Where a pump shaft leaves the water, a turning ring runs against a fixed one; this is the turning ring. Take the running plane as z = 0, positive away from the fixed ring, whose flat silicon carbide face reaches from 13 to 24.4 mm diameter. The shaft is 12 mm and turns at 2,800 rpm.

The ring must slide along the shaft as it wears, on an O-ring of 11.6 × 2.4 mm that wants 10 to 30% squeeze. At z = 8 a washer of 19 mm presses on its back with about 26 N. Two prongs, 5 mm wide and 1 mm thick, come from behind to z = 2 and turn it; their inner faces are 10.3 mm either side of the axis. Clean water up to 80 °C and 16 bar surrounds it. 20,000 a year.

It has to stay flat and resist wear with only a film of water between the faces, so it is silicon carbide, like its partner. It is pressed to shape and sintered, which rules out undercuts, and then only the nose is lapped.

The nose is 19 mm across and 1.5 mm high. Its outer edge lies 2.7 mm inside that of the fixed face, so it stays on it even when slightly off centre, and there is little area to lap. The body is 24 mm across and 8 mm long.

The bore of 12.6 mm clears the shaft. From behind, a 15.8 mm counterbore 4 mm deep takes the O-ring: the gap of 1.9 mm squeezes it by 21%, and the washer keeps it in. Two open slots 5.3 mm wide take the prongs. Their floors are 9.9 mm from the axis, so they miss the nose and leave 2 mm of wall outside the counterbore. They run the full length, which a press can form and which lets the ring slide freely.

The part in OpenSCAD (millimetres):

```openscad
// Seal face.

$fn = 96;

SEAL_RING_LEN = 8;
PRONG_W = 5;
PRONG_X = 10.3;
eps = 0.01;

difference() {
    // Outline of (radius, z), revolved about z
    rotate_extrude()
        polygon([
            [6.3, 0], [9.5, 0], [9.5, 1.5], [12, 1.5],
            [12, SEAL_RING_LEN], [7.9, SEAL_RING_LEN], [7.9, 4], [6.3, 4]
        ]);

    for (side = [-1, 1])
        translate([side * (PRONG_X + 1.6) - 2, -(PRONG_W + 0.3) / 2, 0])
            cube([4, PRONG_W + 0.3, SEAL_RING_LEN + eps]);
}
```
